- Stiffens the hatch opening in a robot's shell and carries the hatch's hinges, screws and strap. 1,500 a year.
- Datum: robot axis, floor; x right, y to the rear.
- Shell: ABS, 3.8 mm thick, radius 229 at z 184, leaning inward 4 degrees.
- Opening: z 237 to 508; 285 wide at the foot, 264 at the head.
- Hinge axis: through (137, -175, 287) and (130, -165, 455), with a hinge at each point. Leaves 22 long, 29 deep, running inward, the fixed leaf's outer face 3.2 to the right of the axis; two M3 threads each, 24 in and 12 apart.
- Hatch screws: M3, along y, at x/z -127/254 and -118/491. There the hatch has feet 10.5 mm across, 9 mm behind the skin.
- Strap screw: at (-90, -171, 508); pull 60 N.
- The hatch weighs 0.7 kg and swings out 100 degrees.
- Opened for service; damp.

Hinge walls and screw bosses on the shell itself would show as sink marks and complicate a large mould. I put them on a separate ABS frame, moulded and then solvent-bonded inside the shell.

The frame is a 2.5 mm band that follows the shell's inner face and overlaps it by about 10 mm round the opening for the bond. On the left, top and bottom it reaches about 9 mm behind the hatch's edge and backs the gap. On the hinge side it stops short of the edge, leaving the hinges free.

Two 3 mm lugs stand inward for the hinge leaves. Their screw holes lie across the draw, so they are drilled. At each hatch screw a cup of 11.5 mm bore receives the hatch's foot: it centres the hatch and sets its shut position. M3 inserts there stand repeated opening. A solid boss takes the strap's tapping screw.

The model, in build123d:

```python
"""Hatch frame."""

import math
from functools import cache
from build123d import *

WALL, SKIN, DRAFT = 3, 3.8, 0.6  # moulded wall, that of cone and hatch, least draft
WAIST_Z = 184
LINER = 2.5
CONE_R = 229
LEAN = 4
RIM_REAR = 698
HATCH_Z = (239, 506)
HATCH_X = (141, 131)
HATCH_CORNER = 15
HATCH_GAP = 2
HINGE_ZS, HINGE_L, HINGE_D = (287, 455), 22, 6.4
LEAF_W = 29
LEAF_HOLES = ((24, -6), (24, 6))
STRAP_TOP = 508
LATCHES = ((-127, 254), (-118, 491))
LATCH_FOOT = 9
SENSOR_Y, SENSOR_BOSSES = -173, [(x, z) for x in (-90, 90) for z in (270, 430)]
SHEET = 2
M3 = 3.4
PILOT, INSERT_HOLES = 2.8, {3: 4.05, 4: 5}  # for tapping screws of 3.5; for heat-set inserts, whose knurl stands 0.3 over this
UP = (0, 0, 1)
FRONT = (0, -1, 0)
REAR = (0, 1, 0)
ON_FLOOR = (Align.CENTER, Align.CENTER, Align.MIN)
CUT = Mode.SUBTRACT
KEEP = Mode.INTERSECT


def tan(degrees):
    return math.tan(math.radians(degrees))


def elevation(y):
    """The plane across the robot at y, with x to the right and z up; its normal points to the front."""
    return Plane.XZ.offset(-y)


def outline(plane, *corners):
    """A closed outline; a corner with a third number is rounded to that radius."""
    with BuildSketch(plane) as sketch:
        Polygon(*[corner[:2] for corner in corners], align=None)
        for u, v, radius in (corner for corner in corners if len(corner) == 3):
            fillet(sketch.vertices().sort_by_distance((u, v, 0))[0], radius)
    return sketch.sketch


def both_sides(*corners):
    """The right half of an outline, with its mirror image."""
    return [*corners, *[(-corner[0], *corner[1:]) for corner in reversed(corners) if corner[0]]]


def turned(*corners):
    """The solid that an outline of (r, z) sweeps about z."""
    with BuildPart() as part:
        revolve(outline(Plane.XZ, *corners), Axis.Z)
    return part.part


def peg(d, length, point, way=UP, draft=0):
    """A round boss or hole from a point along a direction, narrowing by its draft."""
    with BuildPart(Plane(point, z_dir=way)) as part:
        if draft:
            Cone(d / 2, d / 2 - length * tan(draft), length, align=ON_FLOOR)
        else:
            Cylinder(d / 2, length, align=ON_FLOOR)
    return part.part


def cone_r(z):
    return CONE_R - (z - WAIST_Z) * tan(LEAN)


def on_cone(x, z):
    return Vector(x, -math.sqrt(cone_r(z) ** 2 - x ** 2), z)


@cache
def cone_body(inset=0):
    """The cone as a full solid, its skin moved inward by inset."""
    top = RIM_REAR + 10
    return turned((0, WAIST_Z), (CONE_R - inset, WAIST_Z), (cone_r(top) - inset, top), (0, top))


def hatch_x(z):
    return HATCH_X[0] + (HATCH_X[1] - HATCH_X[0]) * (z - HATCH_Z[0]) / (HATCH_Z[1] - HATCH_Z[0])


def hinge_place(z):
    """On the hatch's axis: z along it, x toward the jamb, y inward."""
    low, high = (on_cone(hatch_x(h) + (HATCH_GAP - HINGE_D) / 2 - 0.3, h) for h in HINGE_ZS)
    axis = (high - low).normalized()
    point = low + (high - low) * ((z - HINGE_ZS[0]) / (HINGE_ZS[1] - HINGE_ZS[0]))
    return Plane(point, x_dir=Vector(REAR).cross(axis), z_dir=axis).location


def leaf_place(z, side):
    """A hinge's leaves stand apart by the draft of their lugs: side 1 on the jamb, -1 on the hatch."""
    return hinge_place(z) * Rot(Z=-side * DRAFT)


STRAP_AT, TIE_AT = (Vector(x, SENSOR_Y + SHEET, z) for x, z in SENSOR_BOSSES[1::2])
STRAP_HEAD = Vector(STRAP_AT.X, STRAP_AT.Y, STRAP_TOP)


def hatch_prism(grow):
    """The hatch's outline, grown all round, run inward with the draft of its edge."""
    (low, high), more = HATCH_Z, grow + 0.6
    corners = both_sides((HATCH_X[0] + more, low - more, HATCH_CORNER + more), (HATCH_X[1] + more, high + more, HATCH_CORNER + more))
    with BuildPart() as prism:
        extrude(outline(elevation(-CONE_R), *corners), -100, taper=DRAFT)
    return prism.part


def hinge_lug(z, side):
    """The wall under a hinge leaf: side 1 on the jamb, -1 on the hatch."""
    with BuildPart() as lug:
        shape = both_sides((HINGE_L / 2 + 12.5, -8), (HINGE_L / 2 + 9, LEAF_W + 1, 2))
        extrude(outline(Plane(leaf_place(z, side) * Pos(side * (HINGE_D / 2 + WALL)) * Rot(Y=90)), *shape), WALL, both=True)
        split(bisect_by=Plane(leaf_place(z, side) * Pos(side * (HINGE_D / 2 + WALL - 0.03),
                                                        LEAF_HOLES[0][0]) * Rot(Z=2 * side * DRAFT) * Rot(Y=-side * 90)))
        add(cone_body(SKIN + 0.1 if side > 0 else 0), mode=KEEP)
    return lug.part


def leaf_holes(side):
    """Where the screws of the hinges enter their lugs; z points out of the lug."""
    return [leaf_place(z, side) * Pos(side * (HINGE_D / 2 + WALL), y, along) * Rot(Y=side * 90) for z in HINGE_ZS for y, along in LEAF_HOLES]


def latch_pockets(d, depth):
    return [peg(d, 15, on_cone(x, z) + Vector(0, depth, 0), FRONT, -DRAFT) for x, z in LATCHES]


def frame_holes():
    """For the inserts, and for the strap's screw."""
    inserts = [peg(INSERT_HOLES[3], 9, on_cone(x, z) + Vector(0, LATCH_FOOT, 0), REAR, DRAFT) for x, z in LATCHES]
    return [*inserts, peg(PILOT, 14, STRAP_HEAD, FRONT)]


def moulded_hatch_frame():
    (low, high), ledge = HATCH_Z, 9
    right = lambda z, by: (hatch_x(z) + by, z)
    left = lambda z, by: (-hatch_x(z) + by, z)
    with BuildPart() as frame:
        add(cone_body(SKIN + 0.1))
        add(cone_body(SKIN + 0.1 + LINER), mode=CUT)
        add(hatch_prism(11), mode=KEEP)
        extrude(outline(elevation(-CONE_R), right(low - 2, 2.2), right(high + 2, 2.2), right(high + 2, -18), right(high - ledge, -22),
                        left(high - ledge, 32), left(high - 32, 26), left(high - 44, ledge), left(low + 44, ledge), left(low + 32, 26),
                        left(low + ledge, 32),
                        right(low + ledge, -22), right(low - 2, -18)), -100, taper=DRAFT, mode=CUT)
        for z in HINGE_ZS:
            add(hinge_lug(z, 1))
        with BuildPart():
            for x, z in LATCHES:
                foot = on_cone(x, z) + Vector(0, LATCH_FOOT, 0)
                add(peg(16, 20, foot + Vector(0, LINER, 0), FRONT, -DRAFT))
                add(peg(9, 9, foot, REAR, DRAFT))
            add(peg(8, 20, STRAP_HEAD, FRONT, -DRAFT))
            add(cone_body(SKIN + 0.1), mode=KEEP)
        add(latch_pockets(11.5, LATCH_FOOT), mode=CUT)
        add(frame_holes(), mode=CUT)
    return frame.part


with BuildPart() as frame:
    add(moulded_hatch_frame())
    with Locations(*leaf_holes(1)):
        Hole(M3 / 2, WALL + 1)

result = frame.part
```
